The landing leg is a wood core between two aluminium facings, and at its foot the end grain is open to spray, grit and stones from the runway. Close it off.

Measured from the middle of the leg's end face: the end is 80 mm long and 20 mm thick, with rounded front and rear edges. A 12 mm thick axle bracket lies flat against the inner face, 10 mm from the middle, and carries on past the end, so nothing may stick out on that side. The other three sides are free.

The wheel's load goes through the bracket and never through this piece. We need 80 a year, two per aircraft, and I'd like the same piece to fit left and right.

Nothing loads this piece, so it only has to cover, seal and survive stones. A flat plate of 2 mm 5052 does that. It is laser-cut, tumbled to take off the sharp edge, and anodised against wet.

The outline is a slot shape, 83 mm long with 11.5 mm radii, so it stands 1.5 mm proud of the leg at both ends and on the outer face. The plate covers the ends of the facings as well as the core, all but a 0.4 mm strip along the inner face.

On the inner side the outline is cut straight, 9.6 mm from the middle, which leaves 0.4 mm to the axle bracket. The plate is then 21.1 mm high. The bare strip of the leg's end beside the cut is filled flush with the bonding epoxy before the bracket goes on.

It is bonded on, since screws into end grain hold poorly and would let water in. Front and rear halves are alike, so turning it over makes it fit the other leg.

The part in build123d (millimetres):

```python
"""Leg cap. It is bonded on the end grain, and stops at the axle bracket, here called the shoe.

x runs aft, and the middle of the leg's end face lies at x = 2086, z = 0; z points to the leg's outer side, and y through the plate's thickness.
"""

from build123d import *

LEG_ROWS = [(0, 1648, 1838, 12, 12), (35, 1628, 1838, 12, 12), (80, 1614, 1839, 12, 16), (126, 1610, 1840, 10, 20), (175, 1622, 1848, 8, 20), (215, 1646, 1864, 9, 23), (276, 1698, 1897, 14, 28),
            (490, 1852, 1992, 16, 30), (610, 1945, 2056, 12, 20), (735, 2046, 2126, 11, 15)]
LEG_THICK = 20
LEG_CAP, LEG_CAP_RIM = 2, 1.5  # the bright plate that closes a leg's foot, and how far it stands out
SHOE_SEAT = -LEG_THICK / 2


def along(rows, x):
    """The values of a table at x, on curves that pass through its rows and never overshoot them."""
    k = max(0, min(len(rows) - 2, sum(row[0] <= x for row in rows) - 1))

    def rate(i, c):
        return (rows[i + 1][c] - rows[i][c]) / (rows[i + 1][0] - rows[i][0])

    def slope(i, c):
        if i in (0, len(rows) - 1):
            return rate(min(i, len(rows) - 2), c)
        p, q = rate(i - 1, c), rate(i, c)
        return 2 * p * q / (p + q) if p * q > 0 else 0

    h = rows[k + 1][0] - rows[k][0]
    t = (x - rows[k][0]) / h
    return [(1 + 2 * t) * (1 - t) ** 2 * rows[k][c] + t * (1 - t) ** 2 * h * slope(k, c) + t * t * (3 - 2 * t) * rows[k + 1][c] + t * t * (t - 1) * h * slope(k + 1, c) for c in range(1, len(rows[0]))]


def plate(outline, thick, plane=Plane.XZ):
    """A flat piece, centred on the plane of its outline."""
    with BuildPart() as piece:
        extrude(plane * outline, amount=thick / 2, dir=plane.z_dir, both=True)
    return piece.part


def cut_square(*boxes):
    """Square notches (u0, u1, v0, v1) in the sketch that is being drawn."""
    add([Face(Wire.make_polygon([(u0, v0), (u1, v0), (u1, v1), (u0, v1)])) for u0, u1, v0, v1 in boxes], mode=Mode.SUBTRACT)


def leg_middle(run):
    return sum(along(LEG_ROWS, run)[:2]) / 2


foot, x0, x1, *_ = LEG_ROWS[-1]
with BuildSketch() as cap:
    with Locations((leg_middle(foot), 0)):
        SlotOverall(x1 - x0 + 2 * LEG_CAP_RIM, LEG_THICK + 2 * LEG_CAP_RIM)
    cut_square((0, 3000, -50, SHOE_SEAT + 0.4))

result = plate(cap.sketch, LEG_CAP)
```
